- Yearly need 3,000. The part holds a small servo motor crosswise in a robot's forearm, at the right belt tension.
- Datum: motor axis, x toward the elbow, z up. The driven pulley is 105 mm away toward -x, on a line that falls 6° toward the motor.
- Motor: 0.6 kg, 40 mm square, pilot Ø30 × 2.5 mm, flange 5 mm thick, clearance holes for M3 on Ø46 at 45°, screwed from behind.
- Forearm: two lugs with M4 threads at (x, z) = (-16.4, 35.0) and (31.6, -27.0). Their faced seats are Ø20 and level with the motor's flange.
- Slide: 3 mm in all, along the belt's line.
- Belt pull 83 N at peak. Dry, closed room that swings with the arm.

Motor flange and lugs lie in one plane, so a flat plate laid across them is enough. I laser cut it from 3 mm S235, tap the M3 holes in a jig and zinc plate it. An M3 × 8 screw gets 3 mm of thread after the 5 mm flange.

The lugs stand at opposite corners of the motor, so the outline is a slanting four-sided shape. It has 6.5 mm radii round the lug screws and 4 mm round the two outer motor screws; the other two fall inside it.

Both slots are 4.5 mm wide with 3 mm of travel and lie at 6°, along the belt's line, so tightening does not push the motor sideways. At the end of the slide an ear reaches 8 mm from its screw, inside the 10 mm radius of the faced seat. Friction needs only 83/(0.15 × 2), about 0.3 kN per screw.

The part in OpenSCAD (millimetres):

```openscad
/*
Axis 5 motor plate.

The origin is the driven pulley's axis, so the motor's axis, the brief's datum, is at (104.4, -11.0).
x points toward the elbow, and y is the brief's z. The motor's flange and the lugs lie against z = 0, and the shaft points to +z.
*/

$fn = 96;

SIDES = [-1, 1];

function polar(radius, angle, centre = [0, 0]) = centre + radius * [cos(angle), sin(angle)];

function bolt_circle(diameter, count, start = 0, centre = [0, 0]) =
    [for (k = [0 : count - 1]) polar(diameter / 2, start + 360 * k / count, centre)];

// Motor
PILOT = 30;
CIRCLE = 46;
MOTOR_SCREW = 3;

// Belt
PITCH = 3;
BELT_TEETH = 94;
PULLEY_TEETH = 24;  // of the reducer's pulley and of the motor's
SPAN = PITCH * (BELT_TEETH - PULLEY_TEETH) / 2;

SLOT_TRAVEL = 3;  // of a motor's plate
MOTOR_PLATE = 3;
BELT5_FALL = 6;
MOTOR5_AT = polar(SPAN, -BELT5_FALL);
MOTOR5_SCREWS = bolt_circle(CIRCLE, 4, 45, MOTOR5_AT);
PLATE5_SCREWS = [[88, 24], [136, -38]];
PLATE_CLEARANCE = 4.5;  // for M4

MOTOR_LUG = 4;  // radius of the outline round the motor's screws
PLATE_LUG = 6.5;  // and round the plate's

module holes(spots, diameter) {
    for (at = spots)
        translate(at) circle(d = diameter);
}

// The motor slides along these to tighten its belt.
module slots(spots, diameter, angle) {
    for (at = spots)
        hull()
            for (side = SIDES)
                translate(polar(side * SLOT_TRAVEL / 2, angle, at)) circle(d = diameter);
}

module motor_plate() {
    linear_extrude(MOTOR_PLATE)
        difference() {
            hull() {
                holes([MOTOR5_SCREWS[0], MOTOR5_SCREWS[2]], 2 * MOTOR_LUG);
                holes(PLATE5_SCREWS, 2 * PLATE_LUG);
            }
            holes([MOTOR5_AT], PILOT + 0.3);
            holes(MOTOR5_SCREWS, MOTOR_SCREW);
            slots(PLATE5_SCREWS, PLATE_CLEARANCE, -BELT5_FALL);
        }
}

motor_plate();
```
